This part carries the lower edge of a curved door, which turns 105 degrees with up to 7 N m. Radii are from the door's axis, angles from the leaf's middle, heights from the underside of this part's web. The leaf's inner face is at 187 mm and spans 94 degrees; M3 screws pass it at 15 and 44 degrees to each side, 14 mm up. Two bearings (13 × 5 mm, M4 screws) hang below at 174 mm, 40 degrees to each side. An acetal track, 164.4 to 183.6 mm out, lies 0.5 mm below and bears the door's weight. An acetal pinion (module 1.5, 20 teeth, 20 degrees, 8 mm wide, its lower face at height 0) turns 145.5 mm from the axis, 52.5 degrees counterclockwise from the middle, seen from above, when shut. At each end of travel a switch lever, 7 to 10.6 mm below, must be pushed out to 186.9 mm at 38 degrees, on the side where the pinion stands when the door is shut. No grease; damp air; 2,000 a year.

Rack, bearing seats, glides and switch cam must keep their places to each other, so I mould them as one piece. PA6 is tough and runs dry against acetal better than acetal on itself.

The body is an angle of 3.2 mm: an upright wall, 21 mm high, behind the leaf, and a web over the track, with three gussets between. Pads 0.5 mm high slide on the track.

The pinion's place gives a rack with inward teeth at 160.5 mm pitch radius. Travel uses 62.4 tooth pitches; I give it 67 gaps. A tooth gets 7 / 0.1605 = 44 N. Even at its tip, 3.6 mm up, on a section 2.1 × 8 mm, that is 27 MPa, and the real root is thicker.

Nylon swells in damp air, so the teeth are cut thin for backlash, and their roots lie 0.6 mm beyond the pinion's tips.

One cam at 38 degrees reaches down outside the track and works both switches, with sloping flanks to lift the levers gently.

CAD program (FreeCAD, mm):

```python
"""Rack runner, for the door's lower edge: an angle, which the upper edge's runner shares, with the curved rack, glide pads and the cam for the end switches.

The door's axis is z, the leaf's middle lies on +x, and z = 0 is the web's underside.
"""

import math
import FreeCAD as App
import Part
from FreeCAD import Vector

RIB = 1.8
CLEAR = {2: 2.4, 3: 3.4, 4: 4.5, 5: 5.5, 6: 6.6}  # ISO 273 clearance holes
DOOR_R = 190
LEAF_T = 3
LEAF_ANGLE = 47
TRACK_R = 174
TRACK_H = 11.5
ROLLER_ANGLE = 40
ROLLER_BOSS = 1
RUNNER_LIFT, RUNNER_T, RUNNER_H, RUNNER_IN = 12, 3.2, 21, 163
LEAF_SCREW_Z, LEAF_SCREWS = 14, (-44, -15, 15, 44)
MODULE = 1.5
RACK_TEETH = 214
RACK_COUNT = 67
TOOTH_W = 8
BACKLASH, DEDENDUM = 0.5, 1.4 * MODULE  # room for the nylon rack to swell
CAM_ANGLE, CAM_R = 38, 186.8  # works the end switches


def tan(degrees):
    return math.tan(math.radians(degrees))


def polar(radius, degrees, z=0):
    return Vector(radius * math.cos(math.radians(degrees)), radius * math.sin(math.radians(degrees)), z)


def outline(points):
    """A closed wire through the points."""
    return Part.makePolygon(points + points[:1])


def about_z(shape, angle):
    return shape.rotated(Vector(0, 0, 0), Vector(0, 0, 1), angle)


def rib(corners):
    """A rib in an upright plane, thinning upward."""
    heights = [z for x, z in corners]
    low, high = min(heights) - 1, max(heights) + 1
    foot, top = RIB / 2, RIB / 2 - (high - low) * tan(0.55)
    section = [Vector(0, -foot, low), Vector(0, foot, low), Vector(0, top, high), Vector(0, -top, high)]
    wedge = Part.Face(outline(section)).extrude(Vector(DOOR_R + 10, 0, 0))
    plate = Part.Face(outline([Vector(x, -RIB, z) for x, z in corners])).extrude(Vector(0, 2 * RIB, 0))
    return plate.common(wedge)


def turned(rows, angle):
    """Rows (radius, z), revolved about z; a sector lies evenly about +x."""
    face = Part.Face(outline([Vector(r, 0, z) for r, z in rows]))
    return about_z(face.revolve(Vector(0, 0, 0), Vector(0, 0, 1), angle), -angle / 2)


def involute_teeth(teeth, angles, root, tip, thickness):
    """The edges of 20 degree teeth at those angles, from the first root to the last."""
    pitch = MODULE * teeth / 2
    base = pitch * math.cos(math.radians(20))

    def unrolled(radius):
        pressure = math.acos(min(base / radius, 1))
        return math.tan(pressure) - pressure

    flank = [(r, math.degrees(thickness / 2 / pitch + unrolled(pitch) - unrolled(r))) for r in (root, pitch, tip)]
    flanks = [[polar(r, angle - side * half) for r, half in flank[::side]] for angle in angles for side in (1, -1)]
    edges = [Part.Arc(*flanks[0]).toShape()]
    for before, points in zip(flanks, flanks[1:]):
        edges += [Part.makeLine(before[-1], points[0]), Part.Arc(*points).toShape()]
    return edges


def runner_wall():
    out = DOOR_R - LEAF_T
    return turned([(out - RUNNER_T, 0), (out, 0), (out - 0.2, RUNNER_H), (out - RUNNER_T + 0.2, RUNNER_H)], 2 * LEAF_ANGLE)


def make_upper_runner():
    """An angle that is screwed to the leaf and carries two rollers."""
    out = DOOR_R - LEAF_T
    parts = [turned([(RUNNER_IN, 0), (out - 1, 0), (out - 1, RUNNER_T), (RUNNER_IN, RUNNER_T)], 2 * LEAF_ANGLE)]
    for angle in (-30, 0, 30):  # gussets
        parts.append(about_z(rib([(RUNNER_IN + 4, 1), (out - 1, 1), (out - 1, RUNNER_H - 2)]), angle))
    holes = []
    for angle in LEAF_SCREWS:
        holes.append(Part.makeCylinder(CLEAR[3] / 2, RUNNER_T + 1, polar(out, angle, LEAF_SCREW_Z), polar(-1, angle)))
    for angle in (-ROLLER_ANGLE, ROLLER_ANGLE):
        parts.append(Part.makeCylinder(6.8 / 2, ROLLER_BOSS, polar(TRACK_R, angle, -ROLLER_BOSS)))
        holes.append(Part.makeCylinder(4.1 / 2, ROLLER_BOSS + RUNNER_T + 2, polar(TRACK_R, angle, -ROLLER_BOSS - 1)))
    return runner_wall().multiFuse(parts).removeSplitter().cut(holes)


pitch, step = MODULE * RACK_TEETH / 2, 360 / RACK_TEETH
gaps = involute_teeth(RACK_TEETH, [(k - RACK_COUNT // 2) * step for k in range(RACK_COUNT)], pitch - MODULE, pitch + DEDENDUM, math.pi * MODULE / 2 + BACKLASH / 2)
end, back = (RACK_COUNT / 2 + 0.5) * step, pitch + 4.5
first = gaps[0].valueAt(gaps[0].FirstParameter)
last = gaps[-1].valueAt(gaps[-1].LastParameter)
edges = list(gaps)
edges += Part.makePolygon([last, polar(pitch - MODULE, end), polar(back, end)]).Edges
edges.append(Part.Arc(polar(back, end), Vector(back, 0, 0), polar(back, -end)).toShape())
edges += Part.makePolygon([polar(back, -end), polar(pitch - MODULE, -end), first]).Edges
rack = Part.Face(Part.Wire(edges)).extrude(Vector(0, 0, TOOTH_W))
web = turned([(RUNNER_IN, 0), (TRACK_R - 4, 0), (TRACK_R - 4, RUNNER_T), (RUNNER_IN, RUNNER_T)], 2 * end)

drop = RUNNER_LIFT - TRACK_H
pad = Part.makeBox(20, 8, drop, Vector(TRACK_R - 10, -4, -drop))
pad = pad.makeFillet(2, [e for e in pad.Edges if e.BoundBox.ZLength > drop / 2])
pads = [about_z(pad, angle) for angle in (-ROLLER_ANGLE - 4, 0, ROLLER_ANGLE + 4)]

depth = RUNNER_LIFT - 1
corners = [(CAM_R - 2.8, -7), (CAM_R - 1.6, -7), (CAM_R + 0.07, -2.5), (CAM_R + 0.07, 2.5), (CAM_R - 1.6, 7), (CAM_R - 2.8, 7)]
cam_top = outline([Vector(x, y, 0) for x, y in corners])
cam_tip = cam_top.makeOffset2D(-depth * tan(0.55), 2).translated(Vector(0, 0, -depth))
cam = about_z(Part.makeLoft([cam_top, cam_tip], True, True), CAM_ANGLE)

runner = make_upper_runner().fuse(rack).removeSplitter()
result = runner.multiFuse([web, cam] + pads).removeSplitter()
Part.show(result)
```
